Design the housing that carries a planetary gearbox's output shaft and bolts the gearbox to the machine. 500 a year.

z = 0 is the mounting face, positive into the gearbox.
- Machine side: a 60 mm recess, 3.5 mm deep, and M6 threads on a 115 mm circle at 45°.
- Shaft: two 6005 bearings (47 mm outside, 12 wide) at z = 7 to 19 and 28 to 40. Their inner rings are fixed on the shaft; the outer rings must hold it axially both ways with about 0.2 mm of play.
- A 24 x 52 x 7 shaft seal at z = -2.5 to 4.5.
- Ring gear: face at z = 38, 80 mm outside, with a 61 mm seat 15 mm deep. Four M4 screws on a 70 mm circle at 45° reach 9 mm past that face.

Output torque is up to 20 N·m. The drive overhangs with about 5 kg. Grease inside, no leaks; the joint with the ring gear is closed with flange sealant.

The two bearings should share one straight bore, so that they line up. We turn the housing from square 6061-T6 bar and bore both 47 mm seats in one pass, with no shoulder between them. Two retaining ring grooves, on the bearings' facing sides, take the axial load instead: one ring stops each direction, and 0.1 mm of room in each groove gives the play.

The seal sits in a 52 mm counterbore, which the front bearing passes through. A 59.95 mm spigot centres the housing on the machine and a 60.95 mm one centres the ring gear, each 3 mm long.

Square bar leaves a 100 mm flange, 10 mm thick, whose corners hold four 6.6 mm holes. Behind it the body is 80 mm round, flush with the ring gear, so the M6 heads have free access. The M4 threads are 11 mm deep for 9 mm of screw. Anodising finishes it.

The model, in FreeCAD:

```python
"""Output housing."""

import FreeCAD as App
import Part
from FreeCAD import Vector
from math import cos, radians, sin, tan

EDGE = 0.5  # lead-in chamfer
PILOT_PLAY = 0.05
CLEAR = {2: 2.4, 4: 4.5, 5: 5.5, 6: 6.6}  # clearance holes, ISO 273
PITCH = {2: 0.4, 3: 0.5, 4: 0.7, 5: 0.8, 6: 1.0}
BEARINGS = {6005: (25, 32, 47, 12), 6804: (20, 23.8, 32, 7), 6202: (15, 21.4, 35, 11), 6200: (10, 16.4, 30, 9)}
_, _, BORE_D, BEARING_W = BEARINGS[6005]
RING_47 = (49.5, 1.75, 1.85)  # DIN 472: groove, thickness, groove width
FLANGE_W = 100
FLANGE_CORNER = 6
GEARBOX_D, GEARBOX_PCD, GEARBOX_FLANGE_T = 80, 115, 10
OUTPUT_L = 38
SPIGOT_L = 3
OUTPUT_SPIGOT = 60
SEAL_W, SEAL_Z, FRONT_BEARING_Z, REAR_BEARING_Z = 7, -2.5, 7, 28
OUTPUT_SEAL_D = 52
RING_SEAT = 61
TIE_PCD = 70
TIE_THREAD = 11


def polar(r, angle):
    return r * cos(radians(angle)), r * sin(radians(angle))


def bolt_circle(d, first=45):
    return [polar(d / 2, first + 90 * k) for k in range(4)]


def contour(z, *steps, edge=EDGE, bore=False):
    """Radius and z of a turned contour from its (diameter, length) steps, with the outer edges chamfered."""
    way, points = -1 if bore else 1, []
    for k, (d, length) in enumerate(steps):
        start, end = (j < 0 or j == len(steps) or way * (d - steps[j][0]) > 2.5 * edge for j in (k - 1, k + 1))
        points += [(d / 2 - way * edge, z), (d / 2, z + edge)] if start else [(d / 2, z)]
        z += length
        points += [(d / 2, z - edge), (d / 2 - way * edge, z)] if end else [(d / 2, z)]
    return points


def polygon_face(points):
    return Part.Face(Part.makePolygon(points + points[:1]))


def half_section(outside, inside=None):
    """The face that is revolved about z."""
    inside = inside or [(0, outside[0][1]), (0, outside[-1][1])]
    return polygon_face([Vector(r, 0, z) for r, z in outside + inside[::-1]])


def revolved(face):
    return face.revolve(Vector(0, 0, 0), Vector(0, 0, 1), 360)


def square(w, corner):
    """A square with its corners cut off."""
    a, b = w / 2, w / 2 - corner
    return [(a, -b), (a, b), (b, a), (-b, a), (-a, b), (-a, -b), (-b, -a), (b, -a)]


def drill_depth(m, thread):
    return thread + 3 * PITCH[m]


def tapped(m, thread):
    """A blind tapped hole that runs down from z = 0, with its core drilling and drill point."""
    core, deep = (m - PITCH[m]) / 2, drill_depth(m, thread)
    return revolved(half_section([(0, -deep - core * tan(radians(20))), (core, -deep), (core, -thread), (m / 2, -thread), (m / 2, 0)], [(0, 0)]))


OUTPUT_IN = contour(-SPIGOT_L, (OUTPUT_SEAL_D, SPIGOT_L + SEAL_Z + SEAL_W), (BORE_D, OUTPUT_L + SPIGOT_L - SEAL_Z - SEAL_W), bore=True)
OUTPUT_FRONT = contour(-SPIGOT_L, (OUTPUT_SPIGOT - PILOT_PLAY, SPIGOT_L + 1))[:2] + [((OUTPUT_SPIGOT - PILOT_PLAY) / 2, 0)]
OUTPUT_REAR = [(GEARBOX_D / 2, GEARBOX_FLANGE_T)] + contour(GEARBOX_FLANGE_T, (GEARBOX_D, OUTPUT_L - GEARBOX_FLANGE_T), (RING_SEAT - PILOT_PLAY, SPIGOT_L))[2:]
OUTPUT_GROOVES = (FRONT_BEARING_Z + BEARING_W, REAR_BEARING_Z - RING_47[2])

flange = polygon_face([Vector(x, y, 0) for x, y in square(FLANGE_W, FLANGE_CORNER)])
housing = flange.extrude(Vector(0, 0, GEARBOX_FLANGE_T))
housing = housing.fuse(revolved(half_section(OUTPUT_FRONT + OUTPUT_REAR))).removeSplitter()
housing = housing.cut(revolved(half_section(OUTPUT_IN)))
for z in OUTPUT_GROOVES:
    housing = housing.cut(Part.makeCylinder(RING_47[0] / 2, RING_47[2], Vector(0, 0, z)))
for x, y in bolt_circle(GEARBOX_PCD):
    housing = housing.cut(Part.makeCylinder(CLEAR[6] / 2, GEARBOX_FLANGE_T, Vector(x, y, 0)))
for x, y in bolt_circle(TIE_PCD):
    housing = housing.cut(tapped(4, TIE_THREAD).translated(Vector(x, y, OUTPUT_L)))

result = housing.removeSplitter()
Part.show(result)
```
